The fog chamber of a mobile robot stands on a steel shelf. A well under it drops into the shelf and keeps it from sliding, but it still has to be held down. Measure from the chamber's middle and the shelf's top.
- Chamber: plastic, 192 mm wide, 200 mm high. No screws may go into it.
- Two foam pads lie on its top, 50 mm to each side, 5 mm thick free and 3.5 mm when pressed.
- Shelf: M4 threads 109.5 mm to each side, on a line 50 mm ahead of the chamber's middle; windows start at 122 mm.
- A blower's flange on one side begins 24 mm behind the line of the threads.
- A collision lifts the chamber with up to 160 N.
- Fog and drips of disinfectant are about: dilute hypochlorous acid or hydrogen peroxide. It comes off for service with one hand tool.
- Quantity: 200 a year.

Holding down without touching the chamber's walls calls for a hoop over the top. I bend it from 38.1 × 3.175 mm flat bar of aluminium 5052-H32, leave it bare, and drill the feet after bending so that the holes match the shelf. The more common 6061-T6 could crack at the 4 mm bends.

The legs leave 1.8 mm beside the chamber. The top's underside is 203.5 mm above the shelf, which presses the pads to 3.5 mm as soon as the feet touch; the fitter has nothing to adjust. The feet end at 115.5 mm, clear of the windows. Half the bar's width is 19 mm, so the blower's flange keeps 5 mm.

In a collision each leg pulls with 80 N. From leg to pad is about 50 mm, so the top sees 80 × 50 / (38.1 × 3.175²/6) = 62 MPa, a third of the 193 MPa at which this alloy yields. Drips of hypochlorous acid can pit the bare metal, but the top would have to thin to 1.8 mm before 160 N bent it for good; look for pits at each service.

The model, in CadQuery:

```python
"""Chamber strap. x = 0 is the chamber's middle and z = 0 the shelf's top; y = 0 is the line of the threads, 50 mm ahead of the chamber's middle."""

import cadquery as cq

PAD_SQUEEZED = 3.5
CHAMBER_STRAP_X = 101
HOOP_W, HOOP_T, HOOP_R, HOOP_FOOT, HOOP_SCREW = 38.1, 3.175, 4, 14.5, 8.5
CHAMBER = (192, 200, 200)
CLEAR = {3: 3.4, 4: 4.5, 5: 5.5, 6: 6.6}  # ISO 273 clearance holes


def pair(pitch, x=0.0, y=0.0):
    return [(x - pitch / 2, y), (x + pitch / 2, y)]


x = CHAMBER_STRAP_X
height = CHAMBER[2]

s, top = HOOP_W / 2, height + PAD_SQUEEZED + HOOP_T
outer_r = HOOP_R + HOOP_T

# Half of the bent strip, from the middle of the top to the foot and back
half = (
    cq.Workplane("XZ")
    .moveTo(0, top)
    .hLineTo(x - outer_r)
    .tangentArcPoint((outer_r, -outer_r))
    .vLineTo(HOOP_T + HOOP_R)
    .tangentArcPoint((HOOP_R, -HOOP_R))
    .hLineTo(x + HOOP_FOOT)
    .vLineTo(0)
    .hLineTo(x + HOOP_R)
    .tangentArcPoint((-outer_r, outer_r))
    .vLineTo(top - outer_r)
    .tangentArcPoint((-HOOP_R, HOOP_R))
    .hLineTo(0)
    .close()
    .extrude(s, both=True)
)

screw_holes = (
    cq.Workplane("XY")
    .pushPoints(pair(2 * (x + HOOP_SCREW)))
    .circle(CLEAR[4] / 2)
    .extrude(4, both=True)
)

result = half.mirror("YZ", union=True).cut(screw_holes)
```
